- Turns the sideways stroke of a latch slide into the upright stroke of a bolt rod. Two a latch, one for the upper rod and one for the lower, mirrored: 6,000 a year.
- Datum: the link's pivot, a fixed rivet with a 7 mm shoulder and room for 2.3 mm of thickness.
- Slide: a straight edge, 24 to 38 mm from the pivot, moves 12 mm, 6 mm each side of the point where the arm stands square to it. It only pushes.
- Rod: runs 30 mm to the side of the pivot, at right angles to the slide, and must move 12 mm. A rivet with a 5 mm shank, fixed in the link, draws it.
- Load: 10 N from the rod's spring. If a bullet sticks, the 150 N allowed at the handle brings 525 N.
- Inside a door, greased at assembly only.

Equal strokes call for equal arms, so this is a right-angled bell crank with both arms 30 mm long. For 12 mm it turns 11.5 degrees each side of square, which keeps the sliding at its ends small.

The toe that the slide pushes is rounded to a 6 mm radius, so it meets the edge with a curve and not a corner at every angle. The other arm has a 5.1 mm hole for the rod's rivet. The pivot hole is 7.3 mm, in a hub of 8 mm radius.

The toe's arm is 12 mm wide at its weakest section, 14 mm from the toe. With 525 N on the toe, that section sees 525 × 14 / (2 × 12² / 6) = 153 MPa, and S235 bears 235 MPa before it yields. An arm 8 mm wide would see 345 MPa, 110 MPa too much, and could bend when a bullet sticks. The extra 4 mm is all on the side away from the slide, whose corner passes close to the other side. It tapers off toward the toe, where the load bends the arm less. A web fills the corner between the arms.

It is a flat laser cutting, tumbled and zinc-plated. Being flat, it can be turned over, and one piece serves both rods.

The part in FreeCAD (millimetres):

```python
"""Link."""

import FreeCAD as App
import Part
from FreeCAD import Vector

PLATE = 2
PLAY = 0.3
LINK_ARM = 30
LINK_W = 8
TOE_ARM_W = 12  # at its weakest section; the extra is on the side away from the slide
LINK_R = 6
RIVET_D = 7
RIVET_SHANK = 5

toe, pin = Vector(0, -LINK_ARM, 0), Vector(-LINK_ARM, 0, 0)
points = [
    Vector(x, y, 0)
    for x, y in [
        (LINK_W / 2, -LINK_ARM), (TOE_ARM_W - LINK_W / 2, -2 * LINK_W), (TOE_ARM_W - LINK_W / 2, 0),
        (LINK_W / 2, LINK_W / 2), (-LINK_ARM, LINK_W / 2), (-LINK_ARM, -LINK_W / 2),
        (-LINK_W / 2, -2 * LINK_W), (-LINK_W / 2, -LINK_ARM),
    ]
]
link = Part.Face(Part.makePolygon(points + points[:1])).extrude(Vector(0, 0, PLATE))
link = link.fuse(Part.makeCylinder(LINK_W, PLATE))
for end in (toe, pin):
    link = link.fuse(Part.makeCylinder(LINK_R, PLATE, end))
link = link.removeSplitter()

link = link.cut(Part.makeCylinder((RIVET_D + PLAY) / 2, PLATE + 2, Vector(0, 0, -1)))
link = link.cut(Part.makeCylinder((RIVET_SHANK + 0.1) / 2, PLATE + 2, pin - Vector(0, 0, 1)))

result = link
Part.show(result)
```
